A live copper blade, 8 × 1.5 mm, passes through the floor of a sealed outdoor electronics housing. This part keeps water out around it. Take the pocket floor as datum. The pocket measures 5.6 × 12.1 mm with 2 mm corner radii and is 4 mm deep, closed by a circuit board. The blade passes through its centre, with its width along the pocket's length. Below, the floor has an opening of 3.3 × 9.8 mm. The blade is soldered to the board and is pushed through once, from the board side, with four others at the same time. After that nothing moves. Temperatures run from −30 to +50 °C outside, and higher at the blade. We use 500,000 a year.

The seal has to press on the blade and on the pocket at once, without any clamping from above. A block of silicone does that by being too big for its space. Silicone also stays elastic in the cold and beside a warm blade.

The block is 0.4 mm larger than the pocket each way, and its slot, 1.2 × 7.7 mm, is 0.3 mm smaller than the blade each way. The rubber wall is 2.4 mm free and about 2.05 mm fitted, a squeeze of some 15%.

It is 3 mm thick, so the board doesn't touch it. Both faces have a 0.7 mm flared lead-in to the slot. The blade then can't catch the edge, and the seal can go in either way up. A straight land of 1.6 mm remains to seal.

CAD program (CadQuery, mm):

```python
"""Blade seal."""

import math

import cadquery as cq

BLADE_W = 8
BLADE_T = 1.5
BLADE_POCKET = (5.6, 12.1)
SEAL_T = 3
SEAL_LEAD = 0.7

seal = (
    cq.Workplane("XY")
    .rect(BLADE_POCKET[0] + 0.4, BLADE_POCKET[1] + 0.4)
    .extrude(SEAL_T)
    .edges("|Z")
    .fillet(2.2)
    .cut(cq.Workplane("XY").rect(BLADE_T - 0.3, BLADE_W - 0.3).extrude(SEAL_T))
)

flare = 2 * math.tan(math.radians(35))
for z, way in ((SEAL_LEAD, -1), (SEAL_T - SEAL_LEAD, 1)):  # a lead-in on each face
    lead = (
        cq.Workplane("XY", origin=(0, 0, z))
        .rect(BLADE_T - 0.3, BLADE_W - 0.3)
        .workplane(offset=way)
        .rect(BLADE_T - 0.3 + flare, BLADE_W - 0.3 + flare)
        .loft()
    )
    seal = seal.cut(lead)

result = seal
```
